The shell is the outer skin of a tracked pool robot and closes its suction room. Datum: floor level, midway between the axles; x right, y forward, z up, in mm.
- Hull: a flange that leans with the shell's wall, from z 192 (rear) to 153 (front). Screws of 4.2 come up at (±161.4, 107, 163) and (±124, −96.5, 192). Two posts stand under the ends of the lid's pins, up to z 244.8.
- Lid and handle cover: seated from z 254 (rear) to 230 (front). The cover's 4.2 screws lean back 31°, through (±121, 92, 245) and (±103, 130, 236).
- Lid pins: 5 across, at y −162, z 247.5, |x| 63.5 to 72.5.
- Lid's tail: 129 wide, in a notch in the shell's rear, reaching down to z 236.
- Side grilles: about 88 × 64, centred at (±160.6, 64, 210), 15° off upright.
- Floats: tops at z 212, |x| 122 to 151, to be held down.
- Tracks: beyond |x| 165, their top rising from z 79 at y −167 to 149 at y 167.

The handle takes 300 N at (0, 158, 288), straight up or forward at 31° above level. Sun and chlorine; 30,000 a year.

The skin must stand sun, shut a suction room and pass 300 N from handle to hull. ASA keeps its strength outdoors, and moulding suits the curved form, with a slide for each side outlet. Walls are 2.5 mm.

The sides lean in as they rise. The four screws therefore draw the shell down over the hull's leaning flange, until their bosses land with 0.1 mm left between wall and flange. There is no gasket, so a little water still leaks in. The rear bosses hang from long towers, cored out from above.

A lift by the handle tips the cover, at worst about its rear screws. The pull lies 158 − 92 = 66 mm ahead of them. The front screws lie 130 − 92 = 38 mm ahead and 245 − 236 = 9 mm lower, but pull along their 31° lean, so their arm is only 38 × cos 31° − 9 × sin 31° = 28 mm, and each takes 300 × 66 / 28 / 2 = 354 N. The cover's screws lean 31° while the mould opens upright, so their holes are slots, with wedges below that give each head a square seat. Two ribs beside each front cover screw lead its pull into the wall.

The hinge slots are open at the bottom, so the lid's pins enter from below before the shell goes onto the hull. The hull's two posts then keep them from dropping out. Ribs inside hold the floats down.

The part in FreeCAD (millimetres):

```python
"""Shell."""

import math
import FreeCAD as App
import Part
from FreeCAD import Vector

WALL, DRAFT, SHUT_OFF = 2.5, 0.6, 3
PILOT = {4.2: 3.3, 3.5: 2.8, 2.9: 2.3}  # thread-forming screws
BOSS = {4.2: 8.6, 3.5: 7.2, 2.9: 6}
FRONT_SCREW = (161.4, 107, 163)
REAR_SCREW = (124, -96.5, 192)
FLOAT_Y = (-80, 8)
FLOAT_Z = (72, 212)
SHELL_ROWS = {
    120: [(0, -205), (65, -200), (115, -188), (150, -168), (171, -118), (179, -45), (181, 35), (181, 110), (176, 151), (160, 176), (90, 205), (0, 215)],
    190: [(0, -196), (63, -191), (108, -179), (141, -159), (159, -112), (165, -45), (167, 35), (165, 103), (159, 138), (144, 158), (82, 184), (0, 192)],
    240: [(0, -181), (60, -175), (99, -163), (128, -143), (145, -103), (151, -42), (153, 33), (152, 97), (145, 128), (129, 146), (74, 156), (0, 158)],
    275: [(0, -163), (56, -158), (90, -147), (116, -128), (133, -95), (140, -40), (143, 30), (142, 92), (134, 119), (117, 133), (68, 133), (0, 131)]}
SKIRT_LINE = [(-215, 192), (-190, 188), (-165, 179), (-134, 169), (-104, 160), (-46, 145), (13, 132), (38, 127), (60, 131), (120, 144), (150, 150.5), (172, 152), (225, 125)]
RIM_LINE = [(-215, 252), (-165, 256), (-135, 259), (-100, 260), (-35, 259.5), (12, 257.5), (60, 253.5), (106, 247), (135, 240), (165, 232), (225, 214)]
SEAT_LINE = [(-215, 250), (-165, 254.5), (-135, 256.5), (-100, 256.5), (-35, 255.5), (12, 253), (60, 249), (106, 243), (135, 238), (165, 230), (225, 212)]
NOTCH_X, NOTCH_Z, RIM_R = 64.5, 235, 3
HINGE = (-162, 247.5)
HINGE_PIN = 5
LID_LINE = [(42, -163, 220), (123, -144, 62), (140, -30, 700), (144, 70, 600), (139, 149, 26), (70, 164, 120)]
GAP = 0.8
HANDLE_TILT, HANDLE_FOOT = 31, (0, 113, 270)
COVER_SCREWS = [(121, -31, -10.5), (103, -3, -38)]  # in the handle's plane, with the level of the shell's seat
SIDE_OUTLET = [(39, 19, 9), (0, 27.5, 120), (-44, 29, 9), (-49, -7, 9), (33, -35, 9)]
OUTLET_AT = (160.6, 64, 210.3)
OUTLET_TILT = 15
OUTLET_LEDGE = 1.6


def polar(r, degrees, about=(0, 0)):
    return about[0] + r * math.cos(math.radians(degrees)), about[1] + r * math.sin(math.radians(degrees))


def lean(height, draft=DRAFT):
    return abs(height) * math.tan(math.radians(draft))


def both(places):
    """Each place, and its twin on the left."""
    return [(s * p[0], *p[1:]) for p in places for s in (1, -1)]


HANDLE = App.Placement(Vector(*HANDLE_FOOT), App.Rotation(Vector(1, 0, 0), HANDLE_TILT))
SIDE_VIEW = App.Placement(Vector(0, 0, 0), App.Rotation(Vector(1, 1, 1), 120))  # outlines of (y, z), extruded along x


def outlet_plane(s):
    out, up = polar(1, OUTLET_TILT)
    x_dir, z_dir = Vector(0, s, 0), Vector(s * out, 0.017, up)
    return App.Placement(Vector(s * OUTLET_AT[0], *OUTLET_AT[1:]), App.Rotation(x_dir, z_dir.cross(x_dir), z_dir, "ZXY"))


def strokes(points, z=0):
    """The lines (two points) and arcs (three) round corners (x, y), or (x, y, radius) where they are rounded."""
    at, corners, out = [Vector(p[0], p[1], z) for p in points], [], []
    for k, p in enumerate(points):
        a, b = (at[k - 1] - at[k]).normalize(), (at[(k + 1) % len(at)] - at[k]).normalize()
        if len(p) > 2 and p[2] > 0:
            half = a.getAngle(b) / 2
            reach = p[2] / math.tan(half)
            corners.append((at[k] + a * reach, at[k] + (a + b).normalize() * (p[2] / math.sin(half) - p[2]), at[k] + b * reach))
        else:
            corners.append((at[k],))
    for corner, after in zip(corners, corners[1:] + corners[:1]):
        if len(corner) > 1:
            out.append(corner)
        if (corner[-1] - after[0]).Length > 1e-6:
            out.append((corner[-1], after[0]))
    return out


def edge(stroke):
    return Part.makeLine(*stroke) if len(stroke) == 2 else Part.Arc(*stroke).toShape()


def outline(points, z=0):
    return Part.Wire([edge(s) for s in strokes(points, z)])


def eased(points):
    """An open line whose inner corners are rounded as far as their sides allow."""
    out = [points[0]]
    for a, p, b in zip(points, points[1:], points[2:]):
        u, v = Vector(*a) - Vector(*p), Vector(*b) - Vector(*p)
        out.append((*p, 0.47 * min(u.Length, v.Length) * math.tan(u.getAngle(v) / 2)))
    return [*out, points[-1]]


def ruled(lower, upper):
    """A solid between two outlines, given as strokes, with flat and conical sides."""
    faces = [Part.Face(Part.Wire([edge(s) for s in level])) for level in (lower, upper)]
    for a, b in zip(lower, upper):
        if len(a) == 2:
            faces.append(Part.Face(Part.makePolygon([*a, *b[::-1], a[0]])))
        else:
            arc, way = edge(a), (a[1] - a[0]).cross(a[2] - a[1])
            faces.append(Part.makeLine(a[0], b[0]).revolve(arc.Curve.Center, way, math.degrees(arc.Length / arc.Curve.Radius)))
    return Part.Solid(Part.Shell(faces))


def inset(points, by):
    """The same corners, moved inward."""
    hand = math.copysign(1, sum(a[0] * b[1] - a[1] * b[0] for a, b in zip(points, points[1:] + points[:1])))
    out = []
    for a, p, b in zip(points[-1:] + points[:-1], points, points[1:] + points[:1]):
        u, v = (Vector(*p[:2]) - Vector(*a[:2])).normalize(), (Vector(*b[:2]) - Vector(*p[:2])).normalize()
        way = (u + v) * (hand * by / (1 + u.dot(v)))
        radius = [max(p[2] - by * math.copysign(1, hand * u.cross(v).z), 0.2)] if len(p) > 2 and p[2] else []
        out.append((p[0] - way.y, p[1] + way.x, *radius))
    return out


def frame(x0, x1, y0, y1, r=0):
    return [(x0, y0, r), (x1, y0, r), (x1, y1, r), (x0, y1, r)]


def mirrored(half):
    return [*half, *((-p[0], *p[1:]) for p in half[::-1] if p[0])]


def pad(points, z0, z1, draft=DRAFT):
    """An outline extruded from z0 to z1, leaning in by the draft on its way."""
    if not draft:
        return Part.Face(outline(points, z0)).extrude(Vector(0, 0, z1 - z0))
    return ruled(strokes(points, z0), strokes(inset(points, lean(z1 - z0, draft)), z1))


def turned(profile):
    """A profile of (r, z) revolved about z."""
    points = [Vector(r, 0, z) for r, z in profile]
    return Part.Face(Part.makePolygon(points + points[:1])).revolve(Vector(0, 0, 0), Vector(0, 0, 1), 360)


def post(d, z0, z1, draft=DRAFT):
    """A round boss, pin or hole of diameter d at z0, which narrows by the draft toward z1."""
    return turned([(0, z0), (d / 2, z0), (d / 2 - lean(z1 - z0, draft), z1), (0, z1)])


def pilot(screw, z0, z1, reach=3.2, taper=0.7):
    """The hole for a thread-forming screw, from its chamfered mouth at z0 up to z1; past the screw's reach, given in diameters, it tapers."""
    r, reach = PILOT[screw] / 2, reach * screw
    end = [(r, z1)] if z1 - z0 < reach + 1 else [(r, z0 + reach), (r - lean(z1 - z0 - reach, taper), z1)]
    return turned([(0, z0 - 0.4), (r + 0.4, z0 - 0.4), (r + 0.4, z0), (r, z0 + 0.4), *end, (0, z1)])


def ring(points, z, like=None):
    """A smooth closed curve through the points."""
    like, run = like or points, [0.0]
    for a, b in zip(like, like[1:] + like[:1]):
        run.append(run[-1] + math.dist(a, b))
    curve = Part.BSplineCurve()
    curve.interpolate(Points=[Vector(x, y, z) for x, y in points], PeriodicFlag=True, Parameters=run)
    return Part.Wire([curve.toShape()])


def under(line, drop=0.0, smooth=True):
    """All that lies below a line of (y, z), lowered by drop."""
    top = [(y, z - drop) for y, z in line]
    profile = [*(eased(top) if smooth else top), (top[-1][0], -200), (top[0][0], -200)]
    return pad(profile, -260, 260, 0).transformed(SIDE_VIEW.toMatrix())


def above(place):
    """The space on the upper side of a place's plane."""
    return Part.makeBox(100, 100, 100, Vector(-50, -50, 0)).transformed(place.toMatrix())


def shell_body(depth=0.0):
    rings = [ring(inset(mirrored(half), depth * steep), z, mirrored(SHELL_ROWS[190])) for (z, half), steep in zip(SHELL_ROWS.items(), (1, 1.04, 1.1, 1.14))]
    return Part.makeLoft(rings, True, False, False, 8)


def lid_prism(depth=0.0, draft=2.0):
    """The lid's outline as a column, depth further in at the height of the rim."""
    return pad(inset(mirrored(LID_LINE), depth - 56 * math.tan(math.radians(draft))), 200, 320, draft)


def below_seat(drop=0.0):
    return under(SEAT_LINE, drop, smooth=False)


def handle_places(places, drop):
    """Places in the handle's plane, lowered square to it by drop."""
    return [HANDLE * App.Placement(Vector(x, y, z - drop), App.Rotation()) for x, y, z in both(places)]


def outlet_outline(points, s):
    return [(s * p[0], *p[1:]) for p in points]


def outlet_window(s):
    """The window and the rebate for a side grille."""
    rim = outlet_outline(SIDE_OUTLET, s)
    window = pad(inset(rim, OUTLET_LEDGE), -0.8, -5, OUTLET_TILT + 2)
    rebate = pad(inset(rim, -0.25), -0.8, 3, -OUTLET_TILT - 2)
    return window.fuse(rebate).removeSplitter().transformed(outlet_plane(s).toMatrix())


def shell_opening():
    """The opening that the ledge leaves, with four tabs for the top cover's screws."""
    half = [(62, -154), (100, -136, 30), (124, -94, 60), (134, -10, 200), (135, 78), (113, 80, 3), (113, 102, 3), (132, 104), (129, 118), (93, 118, 3), (88, 139, 4)]
    return pad(mirrored(half), 225, 275, 0)


TOWER_DRAFT, GUSSET_LINE = 2.5, [(110, 240), (119, 233), (190, 175)]


def tower_hollows():
    """They core out the towers that reach down to the hull's rear screws."""
    return [post(9.6, 68, 20.5, TOWER_DRAFT).translated(Vector(*p)) for p in both([REAR_SCREW])]


def handle_gussets():
    """Two ribs beside each front screw of the top cover lead the handle's pull into the shell's wall."""
    rib = pad(frame(-0.55, 0.55, GUSSET_LINE[1][0], 185), 180, 242, -0.5)
    below = under(GUSSET_LINE, smooth=False)
    return [rib.translated(Vector(x, 0, 0)).cut(below) for x, in both([(COVER_SCREWS[1][0] + d,) for d in (5.7, -5.7)])]


def front_pilots():
    inner, pilots = shell_body(WALL), []
    for x, y, z in both([FRONT_SCREW]):  # each runs up to the leaning wall
        inside = inner.common(Part.makeLine(Vector(x, y, z), Vector(x, y, 300)))
        end = max((v.Point for v in inside.Vertexes), key=lambda p: p.z)
        wall = min(inner.Faces, key=lambda f: f.distToShape(Part.Vertex(end))[0])
        outward = wall.normalAt(*wall.Surface.parameter(end))
        hole = pilot(4.2, WALL, end.z - z + 1).translated(Vector(x, y, z))
        pilots.append(hole.cut(above(App.Placement(end, App.Rotation(Vector(0, 0, 1), outward)))))
    return pilots


def make_fittings():
    parts = []
    for screw, draft, web_z in ((FRONT_SCREW, DRAFT, WALL), (REAR_SCREW, TOWER_DRAFT, 15)):
        for x, y, z in both([screw]):
            place = App.Placement(Vector(x, y, z), App.Rotation(Vector(0, 0, 1), 180 * (x < 0)))
            parts.append(post(BOSS[4.2], WALL, 68, -draft).transformed(place.toMatrix()))
            parts.append(pad(frame(0, 40, -0.6, 0.6), web_z, 68, -0.5).transformed(place.toMatrix()))
    parts += handle_gussets()
    for s in (1, -1):
        parts.append(pad(frame(s * (NOTCH_X - 2), s * (NOTCH_X + 3), -180, -154.5), HINGE[1] - 5, 260, -DRAFT))
        for y in (FLOAT_Y[0] + 22, FLOAT_Y[1] - 22):  # ribs that hold the float down
            parts.append(pad(frame(s * 138, s * 170, y - 0.6, y + 0.6), FLOAT_Z[1], 260, -0.5))
    for foot in handle_places(COVER_SCREWS, 7):
        wedge = pad(frame(-5.2, 5.2, -7, 5), -6, 16, -1).translated(foot.Base)
        parts.append(wedge.common(above(foot)))
    fittings = parts[0].multiFuse(parts[1:]).removeSplitter()
    return fittings.common(shell_body(1.2)).common(below_seat(1.2))


def make_shell():
    under_rim = below_seat(1.3).common(pad(frame(-200, 200, -138, 126), 200, 300, 1)).cut(lid_prism(-GAP - 1.4))
    recess = lid_prism(-GAP, -2)
    for y in (-142, 132):
        recess = recess.fuse(pad(frame(-200, 200, y, 2 * y), 200, 300, 0))
    recess = recess.removeSplitter().cut(below_seat())

    shell = shell_body().common(under(RIM_LINE))
    sides = [f for f in shell.Faces if isinstance(f.Surface, Part.BSplineSurface)]
    rim = [e for f in sides for e in f.Edges if all(v.Z > 200 for v in e.Vertexes)]
    shell = shell.makeFillet(RIM_R, rim)
    shell = shell.cut(recess)
    shell = shell.cut(shell_body(WALL).common(below_seat(WALL).fuse(under_rim).removeSplitter()))
    shell = shell.cut(under(SKIRT_LINE, smooth=False))
    shell = shell.cut(shell_opening())
    shell = shell.fuse(make_fittings()).removeSplitter()

    r = HINGE_PIN / 2 + 0.2
    hinge = pad([(-r - 0.3, -8), (r + 0.3, -8), (r - 0.04, r, r - 0.1), (0.04 - r, r, r - 0.1)], -NOTCH_X - 4, NOTCH_X + 4, 0)
    hinge_place = SIDE_VIEW * App.Placement(Vector(*HINGE), App.Rotation())
    holes = [pad(frame(-NOTCH_X, NOTCH_X, -200, -142), NOTCH_Z, 280, -SHUT_OFF)]
    holes += [outlet_window(s) for s in (1, -1)]
    holes.append(hinge.transformed(hinge_place.toMatrix()))
    holes += front_pilots()
    holes += [pilot(4.2, WALL, 18).translated(Vector(*p)) for p in both([REAR_SCREW])]
    holes += tower_hollows()
    holes += cover_slots()
    for hole in holes:
        shell = shell.cut(hole)
    return shell


def cover_slots():
    slot = pad(frame(-2.3, 2.3, -6.6, 3.7, 2.2), -10, 10, 0)
    return [slot.translated(place.Base) for place in handle_places(COVER_SCREWS, 3.5)]


result = make_shell()
Part.show(result)
```
